- End frame of a carrier that slides a battery into a round aluminium housing. Two a year, one at each end.
- Datum: the housing's axis. The bore is 104 mm and the mouth 106.4 mm; between them lies a land of 105.2 mm, where two O-rings seal. That surface must not be scratched.
- Two flat carrier plates, 74 mm wide, lie with their inner faces 27 mm above and below the axis. Each is held to the frame by two M3 screws, 22 mm to each side.
- Three M3 pillars from the housing's cap meet the frame at (−34, −10), (34, −10) and (0, 18).
- A thin switch lead must pass through near the middle, and heavier leads above the upper plate.
- Load: about 20 N of battery and fittings, shared by both frames. Dry inside.

The carrier rubs along the sealing surface at every battery change, so the frame is acetal, which is softer than anodised aluminium and slides dry. It is 103 mm across, 0.5 mm clear of the bore all round. Chamfers of 1 mm on both faces and 4 mm corner radii carry it over the steps in the bore, 0.6 mm each.

Flats at 27 mm above and below the axis seat the plates and leave room above for the heavy leads. The frame is 8 mm thick, so an M3 thread in its edge keeps 2.5 mm of wall on each side.

The window, 52 × 24 mm, passes the switch lead. It sits 2 mm low and leaves 13 mm under it, which holds a 9 mm thread with its drill point. The pillar holes keep 6 mm of material to the window. A router cuts the outline, window and chamfers; edge threads follow in a jig.

CAD program (CadQuery, mm):

```python
"""Carrier frame. Z runs along the housing's axis, away from the cap; the brief's "above" is +Y."""

import math

import cadquery as cq

SIDES = (-1, 1)  # either side of the axis
PITCH = {3: 0.5, 4: 0.7, 5: 0.8, 6: 1, 10: 1.5}
CLEAR = {3: 3.4, 4: 4.5, 5: 5.5, 10: 10.2}
RUN_OUT = 2.5  # pitches of tap drill under a blind thread
DRILL_POINT = 0.3  # height of a 118 degree point, in diameters
CUTTER_R = 3.5  # router cutter; the window's corners have twice this radius
CARRIER_POSTS = [(-34, -10), (34, -10), (0, 18)]
CARRIER_D, CARRIER_T, CARRIER_LOW, CARRIER_HIGH = 103, 8, -27, 27
CARRIER_R, CARRIER_LEAD_IN, CARRIER_THREAD = 4, 1, 9  # the carrier slides over the sealing land on its rounded acetal frames
CARRIER_WINDOW, CARRIER_WINDOW_Z = (52, 24), -2
CARRIER_SCREW_PITCH = 44


def tapped(m, depth):
    """A tapped hole with a drill's point, as a solid that goes in along -Y from the origin."""
    drill = m - PITCH[m]
    drilled = depth + RUN_OUT * PITCH[m]
    return (
        cq.Workplane("XY")
        .polyline([
            (0, 0),
            (m / 2, 0),
            (m / 2, -depth),
            (drill / 2, -depth),
            (drill / 2, -drilled),
            (0, -drilled - DRILL_POINT * drill),
        ])
        .close()
        .revolve(360, (0, 0, 0), (0, 1, 0))
    )


def carrier_outline():
    r = CARRIER_D / 2
    x_low = math.sqrt(r**2 - CARRIER_LOW**2)
    x_high = math.sqrt(r**2 - CARRIER_HIGH**2)
    return (
        cq.Workplane("XY")
        .moveTo(-x_low, CARRIER_LOW)
        .lineTo(x_low, CARRIER_LOW)
        .threePointArc((r, 0), (x_high, CARRIER_HIGH))
        .lineTo(-x_high, CARRIER_HIGH)
        .threePointArc((-r, 0), (-x_low, CARRIER_LOW))
        .close()
    )


frame = (
    carrier_outline()
    .extrude(CARRIER_T)
    .edges("|Z")
    .fillet(CARRIER_R)
    .faces("<Z or >Z")
    .edges()
    .chamfer(CARRIER_LEAD_IN)
)

window = (
    cq.Workplane("XY", origin=(0, CARRIER_WINDOW_Z, 0))
    .rect(*CARRIER_WINDOW)
    .extrude(CARRIER_T)
    .edges("|Z")
    .fillet(2 * CUTTER_R)
)
posts = cq.Workplane("XY").pushPoints(CARRIER_POSTS).circle(CLEAR[3] / 2).extrude(CARRIER_T)
frame = frame.cut(window).cut(posts)

edge_hole = tapped(3, CARRIER_THREAD)
for s in SIDES:
    x = s * CARRIER_SCREW_PITCH / 2
    frame = frame.cut(edge_hole.mirror("XZ").translate((x, CARRIER_LOW, CARRIER_T / 2)))
    frame = frame.cut(edge_hole.translate((x, CARRIER_HIGH, CARRIER_T / 2)))

result = frame
```
